In the hub of a spraying drone a power board lies under a thin structural deck, which the rotors' thrust puts in compression and could buckle. At four points, (±48, ±48) mm from the centre, an M3 screw ties the deck down through the board to the floor, and this part holds the two apart: the board's top is at z = -16, the deck's underside at z = 25. It takes the screw's pull of about 1 kN. Battery leads pass close by, so it must stay within an 8 mm circle round the screw. The hub is dry inside; 2,000 a year.

The part is a plain strut in compression, so I use a piece of 6061 tube, 6 mm outside and 3.2 mm inside, sawn and faced to 41 mm. The bore guides the M3 screw with little play, and the outside stays 1 mm inside the circle that the leads leave free.

The ring has an area of 20 mm², so 1 kN gives 50 MPa, far below the yield of 6061. A plastic spacer would creep under that steady load and let the screw go slack.

Length is the size to hold closely, because all four must hold deck and board parallel. That is why the ends are faced after sawing. It needs no thread, since the screw passes right through.

The part in build123d (millimetres):

```python
"""Deck spacer. Its axis is the screw's, and z = 0 is its lower end on the board's top, at z = -16 in the hub."""

from build123d import *

FLOOR_T = 1
PLATE_Z = 25
BOARD_T = 2
STANDOFF_L = 8
BOARD_Z = -PLATE_Z - FLOOR_T + STANDOFF_L
UP = (Align.CENTER, Align.CENTER, Align.MIN)
CUT = Mode.SUBTRACT


def rod(d, z0, z1, at=((0, 0),), mode=Mode.ADD):
    with Locations(*[(x, y, z0) for x, y in at]):
        Cylinder(d / 2, z1 - z0, align=UP, mode=mode)


def sleeve(outside, inside, length, eased=None):
    """eased: the diameter whose edges are broken; this part leaves it out."""
    with BuildPart() as p:
        rod(outside, 0, length)
        rod(inside, 0, length, mode=CUT)
        if eased:
            chamfer([e for e in p.edges().filter_by(GeomType.CIRCLE) if abs(2 * e.radius - eased) < 0.01], 0.3)
    return p.part


DECK_SPACER = (6, 3.2, PLATE_Z - BOARD_Z - BOARD_T)

result = sleeve(*DECK_SPACER)
```
